Eighty a year are needed of a part that closes the end of a gripper's carriage and presses a steel cover strip back onto its magnets as the carriage moves.

Datum: the front face of the beam's cover, at mid-height, and the carriage's end face.
- Carriage end: 78 mm high, from 0.75 to 25 mm in front of the cover. M3 threads 8 mm in front, 31.5 mm above and below the middle.
- Strip: 50 mm wide and 0.15 mm thick. It leaves the carriage in a bend of 65 mm radius and has to lie flat 7.5 mm from the carriage's end. Its front is then 0.35 mm behind the cover's face.
- Window in the cover: 51 mm high.
- Room: 23 mm beyond the carriage's end at the end of travel.
- The strip is rubbed at 200 mm/s, in paint dust, without silicone or added grease.

The strip can rub on this part at any stroke, so it is acetal, which runs dry on steel. It is milled from plate, 9 mm thick.

The body is 77 mm high, just inside the carriage's outline, and stays 0.75 mm in front of the cover. Only a tongue, 49 mm wide, reaches into the 51 mm window.

The back of the tongue is curved to 64.3 mm, slightly tighter than the strip's own bend. Its highest point lies 7.5 mm from the carriage, where the strip must be flat, and leaves 0.25 mm to it. So the tongue guides a strip that lifts, but doesn't drag on one that lies well.

Two M3 screws hold the piece, with their heads sunk 3 mm. The front corners are rounded by 3 mm, and the outer front edge has a 3 mm bevel. There is also a plain 6 mm hole on the centre line.

CAD program (CadQuery, mm):

```python
"""End piece. Its tongue reaches into the window, and is curved to lay the strip down."""

import cadquery as cq

CARRIAGE_L = 145
CARRIAGE_Y = -0.75
YOKE_Y = -25
CHANNEL_Y = -12
END_PIECE_T, END_PIECE_H, END_PIECE_R, END_PIECE_BEVEL = 9, 77, 3, 3
STRIP_W, STRIP_T, STRIP_Y, FILM_T = 50, 0.15, 0.5, 0.25
CREST_X = 24
RAMP_END = 80
CREST_Y, TONGUE_Y = CHANNEL_Y - FILM_T, STRIP_Y - STRIP_T - 0.25
STRIP_RISE = STRIP_Y - CREST_Y
RAMP_R = ((RAMP_END - CREST_X) ** 2 + STRIP_RISE**2) / (4 * STRIP_RISE)  # 430 thicknesses: the strip bends with 225 MPa
TONGUE_W, TONGUE_R, TONGUE_X = STRIP_W - 1, RAMP_R - (STRIP_Y - TONGUE_Y), RAMP_END - CARRIAGE_L / 2

END_PIECE_HOLES = [(-8, -31.5), (-8, 31.5)]
END_PIECE_EYE = (-15, 0)

plate = (
    cq.Workplane("YZ", origin=(0, YOKE_Y + 1, 0))
    .rect(CARRIAGE_Y - YOKE_Y - 1, END_PIECE_H, centered=(False, True))
    .extrude(END_PIECE_T)
    .edges("|X and <Y")
    .fillet(END_PIECE_R)
)

curve = (
    cq.Workplane("XY")
    .moveTo(TONGUE_X, TONGUE_Y - TONGUE_R)
    .circle(TONGUE_R)
    .extrude(END_PIECE_H, both=True)
)
tongue = (
    cq.Workplane("YZ", origin=(0, CARRIAGE_Y, 0))
    .rect(STRIP_Y - CARRIAGE_Y, TONGUE_W, centered=(False, True))
    .extrude(END_PIECE_T)
    .intersect(curve)
)

bevel = (
    cq.Workplane("XY")
    .moveTo(END_PIECE_T, YOKE_Y + 1)
    .polygon(4, 2 * END_PIECE_BEVEL)
    .extrude(END_PIECE_H, both=True)
)

right = cq.Workplane("YZ", origin=(END_PIECE_T, 0, 0))
result = (
    plate.union(tongue)
    .cut(bevel)
    .copyWorkplane(right)
    .pushPoints(END_PIECE_HOLES)
    .cboreHole(3.4, 6, 3)
    .copyWorkplane(right)
    .pushPoints([END_PIECE_EYE])
    .hole(6)
)
```
